A track drive's reducer hangs out from the side of a mower's track frame, and this piece joins the two. Measure from the face of the frame's 6 mm side plate that looks at the reducer. The reducer's 8 mm mounting flange lies from 145 to 153 mm, and a pilot recess takes its last 3.3 mm. A 40 mm shaft turns inside. Its bearing, 62 mm outside and 14 mm wide, starts at the datum and reaches through the plate; it must line up with a second bearing in the opposite plate. Reducer screws are driven past the outside, so stay within 100 mm diameter. It takes 280 N m of drive torque, and 2.2 kN upward at 200 mm when half the machine rides up on a stump. Make 400 a year, for mud and rain.

Torque and bending both suit a round tube, and the shaft needs the middle free. Mild steel tube, 70 mm outside with a 6 mm wall, leaves 9 mm round the 40 mm shaft and stays well inside the 100 mm limit.

The stump governs: 2.2 kN × 200 mm = 440 N m, over a section modulus of 13,000 mm³ at the bearing's seat, is 34 MPa. The drive torque adds 11 MPa of shear. S235 is ample and welds easily.

The tube is sawn to 163 mm: 14 mm for the bearing, 145 mm of gap and 4 mm into the flange. That stops it 0.7 mm short of the pilot recess. The bearing's seat is bored to 61.98 mm, 14 mm deep, with a lead-in, and leaves a 4 mm wall. It is bored only after the frame is welded, in one line with the opposite seat, because welding would pull a finished seat out of line.

The model, in build123d:

```python
"""Torque tube. z runs from its end in the reducer's flange toward the side plate, whose face toward the reducer is at z = 149."""

from functools import cache
from build123d import *

edge_break = 0.5
inner_bearing = (35, 62, 14, 43.7)
seat_fit = 0.02
track_x = 725
beam_half = 75
cheek_t = 6
cheek_out = beam_half + cheek_t
reducer_x = 435
reducer_half = 56
reducer_flange_t = 8
torque_tube_d = 70
torque_tube_wall = 6
tube_spigot = 4
flange_gap = track_x - cheek_out - reducer_x - reducer_half - reducer_flange_t
torque_tube_l = tube_spigot + flange_gap + inner_bearing[2]
BASE = (Align.CENTER, Align.CENTER, Align.MIN)


def rod(d, z0, z1, at=((0, 0),), mode=Mode.ADD):
    """Round bosses along z."""
    with Locations(*[(x, y, min(z0, z1)) for x, y in at]):
        Cylinder(d / 2, abs(z1 - z0), align=BASE, mode=mode)


def bore(d, z0, z1, at=((0, 0),)):
    rod(d, z0, z1, at, Mode.SUBTRACT)


def turn(profile, mode=Mode.ADD):
    with BuildSketch(Plane.XZ) as section:
        Polygon(*profile, align=None)
    revolve(section.sketch, Axis.Z, mode=mode)


def bore_profile(d, z0, z1, both=False):
    """The section of a bore with a lead-in at z1, or at both ends."""
    foot = [(d / 2 + edge_break, z0), (d / 2, z0 + edge_break)] if both else [(d / 2, z0)]
    return [(0, z0), *foot, (d / 2, z1 - edge_break), (d / 2 + edge_break, z1), (0, z1)]


inner_seat = inner_bearing[1] - seat_fit


@cache
def make_torque_tube():
    with BuildPart() as piece:
        rod(torque_tube_d, 0, torque_tube_l)
        bore(torque_tube_d - 2 * torque_tube_wall, 0, torque_tube_l)
        turn(bore_profile(inner_seat, torque_tube_l - inner_bearing[2], torque_tube_l), Mode.SUBTRACT)
    return piece.part


result = make_torque_tube()
```
